Twelve gas tubes rise through the deck plate of a culture station, and spilt medium mustn't run down beside them onto the electrics. Design the one piece that closes all twelve gaps.

The tubes are rigid, 3 mm in diameter, in a straight row at 9.5 mm pitch. Each passes through a 3.6 mm hole in a flat aluminium plate. They end 2 mm above the plate's top face, where a thinner barb for a hose begins. The side of a heated block runs parallel to the row, 5.5 mm from its centre line. A rubber bush stands 13 mm beyond the last tube. The piece goes on from above, after the tubes are in, and stays there. It may see 60 °C, culture medium and alcohol. Quantity: 200 a year.

Only 2 mm of each tube stands above the plate, so the seal has to be a thin strip that grips tube and plate together. I use 1.5 mm silicone, which leaves 0.5 mm of tube showing under the hose barb. Silicone stays soft at 60 °C and copes with medium and alcohol.

The strip is 114 x 8 mm. Half its width is 4 mm, which keeps 1.5 mm from the heated block, and it runs 4.75 mm past the end tubes.

The twelve holes are 2.8 mm, so each stretches by 0.2 mm over its tube and closes on it. Beside a hole 2.6 mm of strip remain, and all of it lies beyond the plate's 3.6 mm hole except the innermost 0.4 mm. The strip is bonded to the plate with silicone adhesive, which stops liquid from creeping beneath.

Laser cutting from sheet makes the outline, its 2 mm corners and the row of holes in one pass, with no die.

The model, in build123d:

```python
"""Riser seal.

The plate's top face is z = 133. The row of tubes runs along y at x = 217.5, with its middle at y = 0; the heated block is on the +x side."""

from build123d import *

X = (1, 0, 0)
Y = (0, 1, 0)
Z = (0, 0, 1)
CUT = Mode.SUBTRACT


class Span:
    """A box given by its six faces."""

    def __init__(self, x0, x1, y0, y1, z0, z1):
        self.x0, self.x1, self.y0, self.y1, self.z0, self.z1 = x0, x1, y0, y1, z0, z1
        self.xm, self.ym, self.zm = (x0 + x1) / 2, (y0 + y1) / 2, (z0 + z1) / 2
        self.dx, self.dy, self.dz = x1 - x0, y1 - y0, z1 - z0

    def but(self, **faces):
        return Span(*(faces.get(k, getattr(self, k)) for k in ("x0", "x1", "y0", "y1", "z0", "z1")))


def about(x, y, dx, dy, z0, z1):
    return Span(x - dx / 2, x + dx / 2, y - dy / 2, y + dy / 2, z0, z1)


def row(middle, pitch, count):
    return [middle + (k - (count - 1) / 2) * pitch for k in range(count)]


def aim(at, z, x=None):
    return Location(Plane(at, x_dir=x, z_dir=z))


DECK_Z = 127
DECK_TOP = 133
VESSEL_PITCH = 19
MANIFOLD, LANES, ELBOW_OFF = Span(149, 213, -66, 66, DECK_Z - 10, DECK_Z), row(0, VESSEL_PITCH / 2, 12), 4.5
RISER_X = MANIFOLD.x1 + ELBOW_OFF
RISER_D, RISER_SEAL = 3, about(RISER_X, 0, 8, 114, DECK_TOP, DECK_TOP + 1.5)


def plane(along, at):
    return {X: Plane.YZ.offset(at), Y: Plane.XZ.offset(-at), Z: Plane.XY.offset(at)}[along]


def prism(corners, along, lo, hi, mode=Mode.ADD):
    """Extrudes an outline; a corner's third number is its radius."""
    points = [c[:2] for c in corners]
    turning = sum(a[0] * b[1] - a[1] * b[0] for a, b in zip(points, points[1:] + points[:1]))
    with BuildSketch(plane(along, lo)) as outline:
        Polygon(*(points if turning > 0 else points[::-1]), align=None)
        for u, v, r in (c for c in corners if len(c) > 2 and c[2]):
            fillet(outline.vertices().sort_by_distance((u, v, 0))[0], r)
    extrude(outline.sketch, hi - lo, dir=along, mode=mode)


def block(s, r=0, along=Z, mode=Mode.ADD):
    """A box whose edges along one axis have the radius r."""
    u0, u1, v0, v1, lo, hi = {X: (s.y0, s.y1, s.z0, s.z1, s.x0, s.x1), Y: (s.x0, s.x1, s.z0, s.z1, s.y0, s.y1), Z: (s.x0, s.x1, s.y0, s.y1, s.z0, s.z1)}[along]
    prism([(u0, v0, r), (u1, v0, r), (u1, v1, r), (u0, v1, r)], along, lo, hi, mode)


def pegs(points, way, d, length, mode=Mode.ADD):
    with Locations(*[aim(p, way) for p in points]):
        Cylinder(d / 2, length, align=(Align.CENTER, Align.CENTER, Align.MIN), mode=mode)


def bore(points, way, d, depth):
    pegs(points, way, d, depth, CUT)


s = RISER_SEAL
with BuildPart() as p:
    block(s, 2)
    bore([(RISER_X, y, s.z0) for y in LANES], Z, RISER_D - 0.2, s.dz)

result = p.part
```
